One of the two bearings on each wheel axle of a heavy cart has to be held endways in its housing, whose bore runs straight through at 180. Counting from the housing's inner face, a cover's spigot reaches 6 into the bore and the bearing's outer ring starts at 10. This part fills the space between them and passes on side forces of up to 17 kN. The bearing is 180 outside with 1.5 chamfers, and at its face the outer ring's opening is about 155; the inner ring and rollers inside it turn and may tilt. It runs in grease. A year's carts take 160.

The gap is 10 - 6 = 4, which is a standard sheet thickness, so the ring is laser cut from 4 mm S235 and needs no turning. It is oiled, not painted, because paint would add to the thickness that places the bearing.

Outside it measures 179.4. The 0.3 all round lets it drop into the bore by hand, and its centring does not matter.

The bore is 166. It has to press on the stationary outer ring alone, and that ring's face runs from about 155 to the chamfer at 177. The ring therefore touches a band 5.5 wide and stays about 5 clear of everything that turns or tilts. The band's area is 29.6 cm2, so 17 kN presses on it with 6 MPa.

The model, in build123d:

```python
"""Locating ring."""

from build123d import *

BEARING_D = 180
BEARING_IN = 84
BOX_IN = 74
INNER_SPIGOT = 6
RING_BORE, RING_PLAY = 166, 0.3  # the inboard bearing is located between two rings; the outboard one floats
CUT = Mode.SUBTRACT
LOCATING_RING_T = BEARING_IN - BOX_IN - INNER_SPIGOT

with BuildPart() as piece:
    with BuildSketch():
        Circle(BEARING_D / 2 - RING_PLAY)
        Circle(RING_BORE / 2, mode=CUT)
    extrude(amount=LOCATING_RING_T)

result = piece.part
```
